This visible upper shell of a coin-sized toy quadcopter covers the circuit board and steadies the motors. Heights are from the board's top face. Four motors, 4 mm across, stand 16 mm from the centre on the diagonals and end at 5.2 mm, with a nose 1.6 mm across and 0.4 mm higher. Propeller hubs turn from 6.8 mm upward. At each motor's outer side a sprung clip comes up from below, 3.48 mm from the motor's axis, and hooks inward to 3.06 mm at a height of 1.2 mm. A foam pad under the board presses board and shell up against these hooks. Radio parts sit on the board near the middle. The motors run hot, and the whole aircraft may weigh only 10 g. Production is 300,000 a year.

Appearance and low mass lead to a thin ABS moulding from a polished cavity, parted at the face that lies on the board. The skin is about 0.9 mm thick over the middle and leaves some 3.7 mm of room for the radio parts.

Each arm ends in a pod bored 4.1 mm for its motor. The 0.1 mm play keeps the can upright, and a 1 mm wall surrounds it up to the vents, but for a gap on the inner side: there the arm's hollow opens into the bore, some 3.5 mm wide at the board and closing at about 2 mm height. The pod's top is at 6.2 mm, with a 1.9 mm hole for the motor's nose. It lies 0.6 mm below the hub as drawn, and 0.4 mm once the foam has lifted the shell to the hooks.

At 1 mm height the pod steps in from 3.4 to 3.05 mm radius. The clip's hook closes over that ledge, so the shell needs no screws; the foam takes up the 0.2 mm between them. Slots on the inner and outer side of each pod open on to the motor's upper end and let heat out; they form by shut-off, without slides. Low rounded shoulders fill the corners between the arms.

The model, in FreeCAD:

```python
"""Canopy."""

import math
import FreeCAD as App
import Part
from FreeCAD import Vector

SIDES = (-1, 1)
ARM = 16  # rotor axis from the middle
ARMS = (135, 45, -45, -135)  # rotors 1 to 4
POD_R = 3.4
DECK, DECK_T = 10.8, 0.8  # the flight board
DECK_TOP = DECK + DECK_T
MOTOR_D = 4
MOTOR_TOP = 16.8
COLLAR_PLAY = 0.1
CONTOUR_PLACES = (0.2, 0.42, 0.74, 0.94)
CANOPY_ROWS = [(0, 7.46, 3.6, 2.62, 2.9, 2.1, 15.6), (1, 7.32, 3.45, 2.5, 2.72, 2, 15.55), (1.8, 6.85, 3.05, 2.22, 2.3, 1.7, 15.5),
               (2.3, 5.8, 2.5, 1.95, 1.85, 1.3, 15.3), (2.9, 5.3, 2.2, 1.55, 1.15, 0.7, 14.4), (3.6, 4.75, 2.2, 1.45, 0.85, 0.42, 10.4),
               (4.1, 3.9, 2.1, 1.6, 0.9, 0.42, 6.3), (4.45, 2.5, 1.55, 1.32, 0.85, 0.42, 2.9), (4.6, 0.8, 0.51, 0.45, 0.31, 0.15, 0.8)]
CANOPY_ROOM_ROWS = [(-0.3, 6.58, 2.72, 1.74, 2, 1.5, 15.5), (0.8, 6.42, 2.55, 1.6, 1.8, 1.35, 15.4), (1.3, 5.9, 2.25, 1.4, 1.45, 1.05, 15.3),
                    (1.7, 4.9, 1.8, 1.12, 0.95, 0.65, 15), (2.1, 4.5, 1.7, 0.95, 0.5, 0.3, 13.2), (2.7, 4.15, 1.85, 1.15, 0.6, 0.3, 9.4),
                    (3.2, 3.5, 1.85, 1.4, 0.8, 0.38, 5.8), (3.55, 2.3, 1.42, 1.22, 0.78, 0.39, 2.7), (3.68, 0.8, 0.51, 0.45, 0.31, 0.15, 0.8)]
BOLSTER_U, BOLSTER_V, BOLSTER_WAIST, BOLSTER_R, BOLSTER_H, BOLSTER_EDGE = 10.1, 3, 6.6, 7.5, 2.5, 1.3  # the low shoulders between the arms
POD_LEDGE, POD_BODY_R, POD_TOP, POD_MOUTH = 1, 3.05, 6.2, 0.95  # collars round the motors, open to the arm's hollow up to about 2 mm height
VENT_R, VENT_FOOT, VENT_ARC = 1.95, 4.4, 76

ORIGIN, UP = Vector(0, 0, 0), Vector(0, 0, 1)


def outline(corners, inset=0, z=0):
    """A polygon of anticlockwise corners (x, y, radius), drawn inset inside itself."""
    corners = [(*c, 0)[:3] for c in corners]
    bends = []
    for before, (x, y, r), after in zip(corners[-1:] + corners, corners, corners[1:] + corners[:1]):
        a = Vector(x - before[0], y - before[1], 0).normalize()
        b = Vector(after[0] - x, after[1] - y, 0).normalize()
        turn, along = a.cross(b).z, 1 + a.dot(b)
        point = Vector(x, y, z) + Vector(-a.y - b.y, a.x + b.x, 0) * (inset / along)
        if r:
            r = max(r - inset * math.copysign(1, turn), 0.2)
            cut_back = r * abs(turn) / along
            middle = point + (b - a).normalize() * (r / math.sqrt(along / 2) - r)
            bends.append((point - a * cut_back, middle, point + b * cut_back))
        else:
            bends.append((point, None, point))
    edges = []
    for (start, middle, end), following in zip(bends, bends[1:] + bends[:1]):
        if middle is not None:
            edges.append(Part.Arc(start, middle, end).toShape())
        edges.append(Part.LineSegment(end, following[0]).toShape())
    return Part.Wire(edges)


def drafted(corners, *levels):
    """A body of one outline through levels (inset, height)."""
    return Part.makeLoft([outline(corners, inset, z) for inset, z in levels], True, True)


def turned(*corners, arc=360):
    """A body of revolution about z from corners (radius, height, corner radius); a sector lies evenly about +x."""
    profile = Part.Face(outline(corners))
    profile.rotate(ORIGIN, Vector(1, 0, 0), 90)
    # the seam of a full turn lies towards the arm
    return profile.revolve(ORIGIN, UP, arc).rotated(ORIGIN, UP, -arc / 2 if arc < 360 else 165)


def peg(d0, z0, d1, z1):
    """A drafted round post or hole."""
    return turned((0, z0), (d0 / 2, z0), (d1 / 2, z1), (0, z1))


def on_arm(u, v, arm):
    p = App.Rotation(UP, arm).multVec(Vector(u, v, 0))
    return p.x, p.y


def on_rotors(shape):
    """Copies of a shape on the four rotor axes, with +x outwards."""
    return [shape.translated(Vector(ARM, 0, 0)).rotated(ORIGIN, UP, arm) for arm in ARMS]


def contour(z, waist, *arm_sizes):
    """One level line of the canopy."""
    *widths, reach = arm_sizes
    root = waist / math.sqrt(2)
    flank = [(root + f * (reach - root), v) for f, v in zip(CONTOUR_PLACES, widths)]
    quarter = [(u, -v) for u, v in flank] + [(reach, 0)] + flank[::-1] + [(root, root)]
    points = [Vector(*on_arm(u, v, arm), z) for arm in sorted(ARMS) for u, v in quarter]
    points = points[len(flank):] + points[:len(flank)]  # the seam starts inside a pod and climbs the arm's ridge
    curve = Part.BSplineCurve()
    curve.interpolate(Points=points, PeriodicFlag=True, Parameters=[float(i) for i in range(len(points) + 1)])
    return Part.Wire([curve.toShape()])


def flowing(rows):
    """A smooth body through contours, with one eased in between each two."""
    steps = [[q - p for p, q in zip(a, b)] for a, b in zip(rows, rows[1:])]
    slopes = [steps[0], *([2 * p * q / (p + q) if p * q > 0 else 0 for p, q in zip(a, b)] for a, b in zip(steps, steps[1:])), steps[-1]]
    fine = [rows[0]]
    for a, b, leave, arrive in zip(rows, rows[1:], slopes, slopes[1:]):
        fine += [[(p + q) / 2 + (m - n) / 8 for p, q, m, n in zip(a, b, leave, arrive)], b]
    return Part.makeLoft([contour(*row) for row in fine], True, False, False, 8)


def bolsters():
    """The four hollow-sided shoulders, which end in a step at the root of each arm."""
    corners = []
    for arm in sorted(ARMS):
        corners += [(*on_arm(BOLSTER_U, s * BOLSTER_V, arm), BOLSTER_EDGE + 0.3) for s in SIDES] + [(*on_arm(BOLSTER_WAIST, 0, arm + 45), BOLSTER_R)]
    body = drafted(corners, (0, 0), (0.08, BOLSTER_H))
    return body.makeFillet(BOLSTER_EDGE, [e for e in body.Edges if e.BoundBox.ZMin > BOLSTER_H - 0.1])


def canopy_skin():
    pod = turned((0, 0), (POD_R, 0), (POD_R - 0.02, POD_LEDGE), (POD_BODY_R, POD_LEDGE), (POD_BODY_R - 0.07, POD_TOP, 1.1), (0, POD_TOP))
    skin = flowing(CANOPY_ROWS).fuse(bolsters()).fuse(on_rotors(pod)).removeSplitter()
    vent = turned((VENT_R, VENT_FOOT), (POD_R, VENT_FOOT), (POD_R, POD_TOP + 0.1), (VENT_R - 0.03, POD_TOP + 0.1), arc=VENT_ARC)
    mouth = peg(2 * POD_MOUTH, MOTOR_TOP - DECK_TOP - 0.1, 2 * POD_MOUTH + 0.05, POD_TOP + 0.1)
    skin = skin.cut(on_rotors(vent) + on_rotors(vent.rotated(ORIGIN, UP, 180)))
    return skin.cut(on_rotors(mouth))


def canopy_room():
    bore, top = (MOTOR_D + COLLAR_PLAY) / 2, MOTOR_TOP - DECK_TOP
    collar = turned((0, -0.5), (bore + 0.35, -0.5), (bore + 0.35, 0), (bore + 0.05, 0.35), (bore, top), (0, top))
    return flowing(CANOPY_ROOM_ROWS).fuse(on_rotors(collar))


def make_canopy():
    return canopy_skin().cut(canopy_room())


result = make_canopy()
Part.show(result)
```
